Background: a drone motor stands in the open end of a tubular pod. This part carries the motor inside the pod.

Datum: the motor's mounting face, z = 0, on the pod's axis; the pod's interior is at negative z.
- Motor: four M3 threads on a 25 mm circle, at 45° to the x axis. Its 5 mm shaft reaches 1 mm below the face.
- Three phase wires, 2.7 mm each, leave the motor 15 mm from the axis at 180°.
- Pod: three ribs at 0°, 120° and 240°, with a 48 mm bore between them and ledges at z = -6 that reach in to 45 mm.
- M3 screws come in radially through the ribs at z = -3.
- Thrust: 38 N along the axis, either way; prove the part at 66 N. Torque: 0.9 N m.
- Cooling air must pass along the pod.
- Quantity: 480 a year.

Air and wires have to pass, so a full disc is out. I make a three-armed star: a 32 mm hub under the motor's screws and an 8 mm arm to each rib. It is milled from 6061, which takes threads well and is light.

The ledges and the motor face set the 6 mm thickness. That leaves 1.5 mm of metal on each side of the M3 holes tapped 6.5 mm deep into the arm ends. At 66 N each radial screw takes 22 N in shear. Torque adds 0.9 N m / 24 mm / 3 = 12.5 N.

The outside diameter is 47.9 mm, so the star drops into the 48 mm bore and centres there. A 12 mm hole clears the shaft. At 180°, between two arms, a notch in the hub's edge, 12 mm wide and 4 mm deep, lets the wires through, with 3.5 mm corner radii. The same radius joins arms to hub and suits an ordinary end mill.

CAD program (build123d, mm):

```python
"""Motor seat. A star of three arms; air and the phase wires pass between them."""

import math
from build123d import *

CLEAR = {2: 2.4, 3: 3.4, 4: 4.2}
SEAT_D = 48
SEAT_T = 6
SEAT_PLAY = 0.1
SEAT_BORE, SEAT_HUB, SEAT_ARM, SEAT_FILLET = 12, 32, 8, 3.5
WIRE_R, WIRE_WAY = 15, (8, 12)  # where the phase wires leave the motor
POD_SCREW_ANGLES = (0, 120, 240)
SEAT_TAP = 6.5
MOTOR_PCD = 25

with BuildPart() as seat:
    with BuildSketch() as star:
        Circle(SEAT_HUB / 2)
        with PolarLocations(SEAT_D / 2, len(POD_SCREW_ANGLES)):
            Rectangle(SEAT_D / 2, SEAT_ARM)
        fillet([v for v in star.vertices() if math.hypot(v.X, v.Y) < SEAT_D / 2], SEAT_FILLET)
        Circle((SEAT_D - SEAT_PLAY) / 2, mode=Mode.INTERSECT)
        with Locations((-WIRE_R - 1, 0)):
            RectangleRounded(*WIRE_WAY, SEAT_FILLET, mode=Mode.SUBTRACT)
    extrude(amount=-SEAT_T)
    Hole(SEAT_BORE / 2)
    with PolarLocations(MOTOR_PCD / 2, 4, 45):
        Hole(CLEAR[3] / 2)
    with Locations(*[Rot(0, 0, a) * Pos(SEAT_D / 2, 0, -SEAT_T / 2) * Rot(0, 90, 0) for a in POD_SCREW_ANGLES]):
        Hole(3 / 2, SEAT_TAP)

result = seat.part
```
